The electronics bay of our vacuum pump is open at the front and needs a face. x counts from the middle, z from the floor.

The base is 210 mm wide, the bay's ceiling is at z = 50, and a pipe clamp begins at z = 59. M3 threads wait at x = ±100.5, z = 17 and 41. A bottom plate closes the bay from z = 3.5 up.

Directly behind the face sit 9-way size D-sub sockets: two at x = −14, z = 17.4 and 36.45, and one at x = 24, z = 17.4. Their shells are 17.8 × 8.3 mm; leave 1.5 mm all round for the plugs. Jack screws (4-40) stand 12.5 mm either side. Three 2.9 mm lamps are at x = 5, z = 14.1, 19.1 and 24.1. A grommet for an 8 mm hole goes at x = 46, z = 36.

Two 30 mm fans breathe through the face inside foam frames, 30 × 35 mm clear, centred at x = ±76, z = 27.5. IP20, indoors, 1,000 a year.

The face is flat and full of openings, and 1,000 a year doesn't call for a die: I laser-cut it from 1.5 mm 5052 sheet. It is outside the vacuum, so black powder coating is allowed.

It is 210 mm wide like the base and 52 mm high, which laps 2 mm over the bay's ceiling. The lower edge is cut back to z = 3.5 between two 7 mm feet, level with the bottom plate's underside.

Each fan gets four slots, 28 × 3.5 mm. About 360 mm² of them lies inside the foam frame, against roughly 415 mm² of open ring in a 28 mm fan bore with a 16 mm hub. A 12 mm test finger can't enter. The webs between slots are 6.5 mm.

The socket windows follow the D shape, 2 mm larger above and below. The slanted sides get less: 1.8 mm would give only 1.46 mm there, 0.04 mm short of the 1.5 mm asked, while 2 mm gives 1.6 mm and leaves 1.1 mm of sheet beside the jack screw holes. A plug's shell then passes through and seats fully. Jack screws get 3.1 mm holes, which also tie the sockets to the sheet. Lamps and case screws have 3.4 mm holes.

CAD program (FreeCAD, mm):

```python
"""Panel, drawn lying flat: x is the brief's x, y is its height z over the floor, and the back of the sheet is at z = 0."""

import math

import FreeCAD as App
import Part
from FreeCAD import Vector

BASE_R = 105
REBATE_Z = 5
SHEET, PANEL_Z, PANEL_FOOT = 1.5, 52, 7
COVER_Z = REBATE_Z - SHEET
PANEL_SCREWS = [(x, z) for x in (-100.5, 100.5) for z in (17, 41)]
VENTS, VENT_L, VENT_W = [(x, 13 + 10 * i) for x in (-79, 79) for i in range(4)], 28, 3.5
BOARD_Z = COVER_Z + 6
BOARD_T = 1.6
DSUB_SCREWS, DSUB_UP, DSUB_STACK, DSUB_WINDOW = 25, 6.3, 19.05, 2  # IEC 60807-3 shell size E; the window clears the shell of the plug, by 1.6 at the slanted sides
CONTROL_X = -14
LAMP_X = 5
SUPPLY_X = 24
LAMP_UP = (3, 8, 13)
DECK_Z = BOARD_Z + BOARD_T
DSUBS = [(CONTROL_X, DECK_Z + DSUB_UP), (CONTROL_X, DECK_Z + DSUB_UP + DSUB_STACK), (SUPPLY_X, DECK_Z + DSUB_UP)]
BUSH_AT, BUSH_D = (46, 36), 8


def rounded_plate(points, radius):
    corners = [Vector(x, y, 0) for x, y in points]
    plate = Part.Face(Part.makePolygon(corners + corners[:1])).extrude(Vector(0, 0, SHEET))
    upright = [e for e in plate.Edges if abs(e.CenterOfMass.z - SHEET / 2) < 1e-4]
    return plate.makeFillet(radius, upright)


def d_shell(grow=0):
    width, height = 17.8 + 2 * grow, 8.3 + 2 * grow
    top = width / 2
    bottom = top - height / math.tan(math.radians(80))
    points = [(-bottom, -height / 2), (bottom, -height / 2), (top, height / 2), (-top, height / 2)]
    return rounded_plate(points, 2.5 + grow)


def slot(length, width):
    r = width / 2
    x = length / 2 - r
    wire = Part.Wire([
        Part.LineSegment(Vector(-x, -r, 0), Vector(x, -r, 0)).toShape(),
        Part.Arc(Vector(x, -r, 0), Vector(x + r, 0, 0), Vector(x, r, 0)).toShape(),
        Part.LineSegment(Vector(x, r, 0), Vector(-x, r, 0)).toShape(),
        Part.Arc(Vector(-x, r, 0), Vector(-x - r, 0, 0), Vector(-x, -r, 0)).toShape(),
    ])
    return Part.Face(wire).extrude(Vector(0, 0, SHEET))


def hole(x, y, radius):
    return Part.makeCylinder(radius, SHEET, Vector(x, y, 0))


foot_x = BASE_R - PANEL_FOOT
panel = rounded_plate([
    (-BASE_R, 0), (-foot_x, 0), (-foot_x, COVER_Z), (foot_x, COVER_Z),
    (foot_x, 0), (BASE_R, 0), (BASE_R, PANEL_Z), (-BASE_R, PANEL_Z),
], 1)

window = d_shell(DSUB_WINDOW)
vent = slot(VENT_L, VENT_W)

cuts = [vent.translated(Vector(x, y, 0)) for x, y in VENTS]
cuts += [hole(x, y, 1.7) for x, y in PANEL_SCREWS]
for x, y in DSUBS:
    cuts.append(window.translated(Vector(x, y, 0)))
    cuts += [hole(x + dx, y, 1.55) for dx in (-DSUB_SCREWS / 2, DSUB_SCREWS / 2)]
cuts += [hole(LAMP_X, DECK_Z + up, 1.7) for up in LAMP_UP]
cuts.append(hole(BUSH_AT[0], BUSH_AT[1], BUSH_D / 2))

result = panel.cut(cuts)
Part.show(result)
```
